On an air-driven glove, a row of supports carries a soft actuator over each knuckle and keeps two tension cords in place below it. Design one support. The datum is the top of the strap it stands on, at the finger's centre line.

- Strap: 20 mm wide, sewable.
- Actuator: knitted skin 17.5 mm across, axis 15.6 mm above the strap. Stitching may draw it in by 0.25 mm.
- Cords: 1 mm thick, 7 mm to each side of centre and 14 mm below the actuator's axis. They must slide.
- Supports stand every 10 mm along a strap that bends 70° in 20 mm.
- Worst load: the cords press toward the hand with 7.7 N each while the actuator pulls away with 15 N.
- It lies over a patient's knuckle: no sharp corners.
- 45,000 a year.

The cords press down and the actuator pulls up, so the support works as a link between them, and neither force should reach the hand. I mould it in hard TPU: at 45,000 a year a mould is cheap per piece, and the material is tough in thin walls.

The foot is 18 mm wide, inside the strap's 20. The cradle has a radius of 8.5 mm and reaches 58° up each side of the skin, where its tips round off, which stops the actuator rolling off. The piece is 11.4 mm high.

Two 1.4 mm eyes, 1.6 mm above the strap, let the cords slide. Under each eye is 0.9 mm of material, 2.6 mm² in section with its edges rounded: 7.7 N / (2 × 2.6 mm²) = 1.5 MPa in shear, which is low. Four more 1.4 mm holes take thread, two to the strap and two to the skin's flanks.

A thickness of 3 mm leaves 7 mm between neighbours, where the strap can bend. The outline's four outer corners and the cradle's two upper tips have a 0.5 mm radius; sharp tips would wear the knitted skin. The edges of both faces and the rims of all holes have a 0.3 mm radius: left square, they would press into the strap over the knuckle and chafe the loaded cords. The mould parts halfway between the faces, so that each half forms its own radii.

The model, in FreeCAD:

```python
"""Saddle. It stands on the strap at y = 0, with the finger's centre line at x = 0; -Y points away from the hand, and Z along the finger."""

import math
import FreeCAD as App
import Part
from FreeCAD import Vector

DIGITS = {
    "thumb": ((55.5, 9, 45), 31.5, 27, (32, 28), (0, 0)),
    "index": ((25, 0, 72), 9.5, 0, (43, 25, 23), (0, 0, 0)),
    "middle": ((2, 0, 74), 3.5, 0, (47, 29, 24), (0, 0, 0)),
    "ring": ((-20, 0, 70), -3, 0, (44, 27, 24), (70, 85, 0)),
    "little": ((-41, 0, 64), -5, 0, (35, 20, 21), (70, 70, 0)),
}
ROOT_B = 9.5
SLEEVE_D = {"index": 24, "middle": 24, "ring": 23, "little": 20.5}
POCKET_D = {"thumb": 25.5, "index": 22.5, "middle": 22.5, "ring": 21.5, "little": 19}
STALL_D, STALL_TOP = {**POCKET_D, **SLEEVE_D}, 10  # a stall where the digit goes in, and the height of its back
MOUTH, SEAM_LAP = 17, 6  # a stall starts beyond the digit's web; the allowance of a seam
SPLITS = {"thumb": (28, 33), "index": (29, 33), "middle": (28, 33), "ring": (24, 33), "little": (21, 28)}  # where the first drawn length of tube and skin ends, length of the last
TIP_ROOM = 1
KNUCKLE_STRAP, KNUCKLE_CLOTH = [(8, -36), (10, -14), (10, 12), (5.5, 16), (5.5, 27)], 1
SKIN_D = 17.5
SKIN_SINK = 0.25
SKIN_SEAT = SKIN_D / 2 - SKIN_SINK  # an actuator's axis above what it lies on
SADDLE, SADDLE_WRAP, SADDLE_LIP, SADDLE_STITCHES = (18, 3), 60, 0.9, (2.2, 5.8)  # width and thickness; how far the cradle reaches round each side; x of the thread's holes in foot and cradle
CORNER_R, EDGE_R = 0.5, 0.3  # of the outline, with the cradle's tips, which takes 2 degrees off its reach; of both faces' edges and the holes' rims
EYE_D, EYE_AT, STAY_LEVER = 1.4, (7, 1.6), 14  # an eye beside the middle and above the strap; the tube's axis above the eyes
RAMP, POCKET_STEP = (12, 36), 3  # a tube comes down onto its stall here, held half way by a low saddle; and from the sleeve onto the pocket over this length
STRAP_TOP = ROOT_B + KNUCKLE_CLOTH
ROOT_LIFT = {1: STRAP_TOP + EYE_AT[1] + STAY_LEVER, -1: STRAP_TOP + SKIN_SEAT}  # a skin's axis over the knuckle, on the powered and the sensor glove


def read_off(rows, x, eased=False):
    """The value at x of a table of (x, value), level beyond its ends."""
    for (a, low), (b, high) in zip(rows, rows[1:]):
        if x < b:
            share = max(x - a, 0) / (b - a)
            return low + (high - low) * ((1 - math.cos(math.pi * share)) / 2 if eased else share)
    return rows[-1][1]


def stall_axis(digit):
    return STALL_TOP - STALL_D[digit] / 2


def stall_end(digit):
    return sum(DIGITS[digit][3]) + TIP_ROOM


def pocket_mouth(digit):
    return MOUTH if digit == "thumb" else stall_end(digit) - SPLITS[digit][1]


def lift(digit, hand, s):
    """The height of a skin's axis."""
    rows = [(RAMP[0] if hand > 0 else KNUCKLE_STRAP[-1][1], ROOT_LIFT[hand]), (RAMP[1], STALL_TOP + SKIN_SEAT)]
    if digit in SLEEVE_D:
        edge = pocket_mouth(digit) + SEAM_LAP
        rows += [(edge, STALL_TOP + SKIN_SEAT), (edge + POCKET_STEP, stall_axis(digit) + POCKET_D[digit] / 2 + SKIN_SEAT)]
    return read_off(rows, s, eased=True)


s = 0
eyes = True

(width, thick), wrap = SADDLE, math.radians(SADDLE_WRAP)
height = lift("index", 1, s) - STRAP_TOP
lip, top = SKIN_SEAT * math.sin(wrap) + SADDLE_LIP, height - SKIN_SEAT * math.cos(wrap)
foot, cradle = SADDLE_STITCHES
holes = [(foot, EYE_AT[1]), (cradle, height - math.sqrt((SKIN_SEAT + EYE_AT[1]) ** 2 - cradle**2)), *[EYE_AT] * eyes]

outline = [(-width / 2, 0), (-lip, -top), (lip, -top), (width / 2, 0), (-width / 2, 0)]
face = Part.Face(Part.makePolygon([Vector(x, y, 0) for x, y in outline]))
part = face.extrude(Vector(0, 0, thick))
part = part.cut(Part.makeCylinder(SKIN_SEAT, thick, Vector(0, -height, 0)))  # the cradle
corners = [e for e in part.Edges if abs(e.CenterOfMass.z - thick / 2) < 0.01]
part = part.makeFillet(CORNER_R, corners)

part = part.cut([Part.makeCylinder(EYE_D / 2, thick, Vector(side * x, -y, 0)) for x, y in holes for side in (-1, 1)])
rims = [e for e in part.Edges if abs(e.CenterOfMass.z - thick / 2) > thick / 2 - 0.01]
part = part.makeFillet(EDGE_R, rims)  # nothing square meets strap, skin, cords or thread

result = part
Part.show(result)
```
